- Forms the floor, front wall and rear wall of a lathe's roll-out coolant tank. Two flat plates, 670 mm apart, close its long sides.
- Contents: at least 180 litres of water-based coolant, with fine chips. It may be filled up to the lids.
- Datum: heights from the shop floor, lengths from the tank's middle.
- The lids' underside is at 211 mm; they reach 825 mm to front and rear. Machine panels pass over the tank at 238 mm.
- Castors stand 933 mm to front and rear, and each wheel sweeps a radius of 77 mm. They hang on gusseted ledges welded to the walls, top face at 130 mm. Each wall's ledge carries about 1.5 kN.
- A G1/2 drain socket, 36 mm outside, goes on the rear wall.
- 1,200 tanks a year.

Height is scarce, so the volume must come from length. The castors' sweep allows walls 856 mm from the middle; I place them at 850 mm. With the floor's upper face at 23 mm, the tank holds 0.670 × 1.694 × 0.188 m = 213 litres up to the lids, less whatever stands in it.

One 3 mm mild steel sheet makes floor and both walls, cut by laser and folded. Its four bends are only 670 mm long. The price is a watertight seam of about 2.1 m at each side plate. It is powder coated after welding.

Full, the floor carries 1.84 kPa. As a strip that merely rests on both side plates it sees 3 × 0.00184 × 670² / (4 × 3²) = 69 MPa, which mild steel bears easily.

The rims turn inward by 22 mm. They stiffen the walls' free edges and stop 3 mm short of the lids.

The drain hole, 22 mm wide, sits 27 mm above the underside so that the socket clears the bend. About 15 litres stay behind.

The model, in build123d:

```python
"""Tank trough. z is the height from the shop floor; y runs rearward from the front wall's outer face, so the tank's middle lies at x = 1720, y = 850."""

from math import radians, sin, tan
from build123d import *

SHEET = 2
TANK_X, TANK_Y, TANK_Z, TANK_SHEET = (1385, 2055), (0, 1700), (20, 226), 3
TANK_DRAIN = (1720, TANK_Y[1], TANK_Z[0] + 27)
X, Y, Z = Vector(1, 0, 0), Vector(0, 1, 0), Vector(0, 0, 1)
AXES = {"x": X, "y": Y, "z": Z}
ADD, CUT = Mode.ADD, Mode.SUBTRACT


def plane(axis, at):
    """Square to an axis; its two coordinates are the other axes in their order."""
    return {"x": Plane.YZ.offset(at), "y": Plane.XZ.offset(-at), "z": Plane.XY.offset(at)}[axis]


def outline(on, corners, r=0):
    """A closed sketch through corners (u, v) or (u, v, radius)."""
    spots, runs = [Vector(*c[:2]) for c in corners], []
    for k, here in enumerate(spots):
        radius = corners[k][2] if len(corners[k]) > 2 else r
        back, ahead = (spots[k - 1] - here).normalized(), (spots[(k + 1) % len(spots)] - here).normalized()
        half = radians(back.get_angle(ahead)) / 2
        runs.append([here + back * radius / tan(half), here + (back + ahead).normalized() * (radius / sin(half) - radius), here + ahead * radius / tan(half)] if radius else [here])
    with BuildSketch(on) as sketch:
        with BuildLine():
            for k, run in enumerate(runs):
                if (run[0] - runs[k - 1][-1]).length > 1e-6:
                    Line(runs[k - 1][-1], run[0])
                if len(run) == 3:
                    ThreePointArc(*run)
        make_face()
    return sketch.sketch


def prism(axis, span, corners, mode=ADD, r=0):
    extrude(outline(plane(axis, min(span)), corners, r), max(span) - min(span), dir=AXES[axis], mode=mode)


def rod(axis, span, d, centres=((0, 0),), mode=ADD):
    with BuildSketch(plane(axis, min(span))) as sketch:
        with Locations(*centres):
            Circle(d / 2)
    extrude(sketch.sketch, max(span) - min(span), dir=AXES[axis], mode=mode)


def bore(axis, span, d, centres=((0, 0),)):
    rod(axis, span, d, centres, CUT)


def beside(path, by):
    """The open path moved to its left."""
    spots = [Vector(*p[:2]) for p in path]
    lefts = [Z.cross(b - a).normalized() for a, b in zip(spots, spots[1:])]
    return [tuple(p + (a + b) * (by / (1 + a.dot(b))))[:2] for p, a, b in zip(spots, lefts[:1] + lefts, lefts + lefts[-1:])]


def turns(path):
    """1 where the path turns left, -1 where it turns right, 0 at its ends."""
    spots = [Vector(*p[:2]) for p in path]
    return [0, *(1 if (b - a).cross(c - b).Z > 0 else -1 for a, b, c in zip(spots, spots[1:], spots[2:])), 0]


def bent(path, t, r=None):
    """The section of a sheet that lies left of the path."""
    radius = {1: (r or t) + t, -1: r or t, 0: 0}
    return [(*p, radius[k]) for p, k in zip(path, turns(path))] + [(*p, radius[-k]) for p, k in zip(beside(path, t), turns(path))][::-1]


def folded(axis, span, path, t=SHEET, r=None):
    prism(axis, span, bent(path, t, r))


(front, back), (floor, rim) = TANK_Y, TANK_Z
with BuildPart() as part:
    folded("x", TANK_X, [(front + 22, rim), (front, rim), (front, floor), (back, floor), (back, rim), (back - 22, rim)], TANK_SHEET)
    bore("y", (back - TANK_SHEET, back), 22, [TANK_DRAIN[::2]])

result = part.part
```
